- Carries the contactors, fuse, distribution block and plugs of a 48 V driverless carrier, 0.8 kg in all.
- Datum: the vehicle's centre; x to the right, y to the rear, mm.
- Support: a steel rail from x −131 to −100 and y −280 to −55, with M6 threads at (−121, −167.5), (−121, −197.5) and (−121, −265).
- Cover pillars, M5 from below: (−256, −318), (−116, −320).
- Units, M4 screws from above, no access below: (−155, −174), (−155, −276), (−198, −162), (−198, −210), (−198, −238), (−198, −286), (−240, −166), (−240, −222), (−240, −238), (−240, −294), (−130, −320), (−178, −320), (−192, −320), (−240, −320).
- Room: x −272 to −104; nothing behind y −150.
- A fitter may lean on the outer edge with 100 N.
- 200 a year.

The panel is held along one edge only and reaches 137 mm past the rail. The rail ends at y −280, so it backs only 125 of the panel's 175 mm. Reckoned on that width alone, a hand's 100 N at the outer edge bends a plate 4.76 thick to 100 × 137 / (125 × 4.76² / 6) = 29 MPa. It gives about 1.1 mm. That is stiff enough for plugging and unplugging.

The threads also speak for this thickness. Nobody can hold a nut underneath, so the units screw straight into the plate. With 4.76 mm an M4 screw has more than its own diameter of thread.

I choose 5052 aluminium, which needs no paint in a dry hall. It is a flat blank: the laser cuts the outline, 162 × 175 with 6 mm corners, and all the holes, and 14 of them are then tapped. The three rail holes are 6.6 and the two pillar holes 5.5. The edges stay 2 mm or more inside the room given.

The model, in OpenSCAD:

```openscad
// Power panel.

$fn = 96;

FLAT_T = 4.76;
CLEAR_5 = 5.5;  // clearance holes, ISO 273
CLEAR_6 = 6.6;
TAPPED = 4;
SIDES = [-1, 1];
eps = 0.01;

RAIL_Y = 167.5;
RAIL_SCREW_X = 121;
RAIL_HOLES = [0, 30, 97.5];
PANEL_SCREWS = [for (y = RAIL_HOLES) [-RAIL_SCREW_X, -RAIL_Y - y]];
SHELF_X = [106, 268];
SHELF_Y = [155, 330];
CORNER_R = 6;
PILLARS = [[-256, -318], [-116, -320]];
EAR_L = 12;

// length of the case, then x, y and turn of each stand
POWER_UNITS = [
    [36, [[-198, -262, 0]]],                      // Sense fuse
    [44, [[-240, -194, 0], [-240, -266, 0]]],     // Contactor
    [90, [[-155, -225, 0]]],                      // Bus block
    [36, [[-198, -186, 0]]],                      // Precharge unit
    [36, [[-154, -320, 90], [-216, -320, 90]]],   // Power socket
];

// Holes through the panel at each point.
module drill(points, d) {
    for (p = points)
        translate([p[0], p[1], -eps])
            cylinder(d = d, h = FLAT_T + 2 * eps);
}

// The two ear holes of each case.
module ear_holes(units) {
    for (unit = units, stand = unit[1])
        translate([stand[0], stand[1], 0])
            rotate([0, 0, stand[2]])
                drill([for (s = SIDES) [0, s * (unit[0] + EAR_L) / 2]], TAPPED);
}

// A rounded rectangle between two opposite corners.
module slab(low, high, radius, height) {
    linear_extrude(height)
        offset(r = radius)
            translate([low[0] + radius, low[1] + radius])
                square([high[0] - low[0] - 2 * radius, high[1] - low[1] - 2 * radius]);
}

difference() {
    slab([-SHELF_X[1], -SHELF_Y[1]], [-SHELF_X[0], -SHELF_Y[0]], CORNER_R, FLAT_T);
    drill(PANEL_SCREWS, CLEAR_6);
    drill(PILLARS, CLEAR_5);
    ear_holes(POWER_UNITS);
}
```
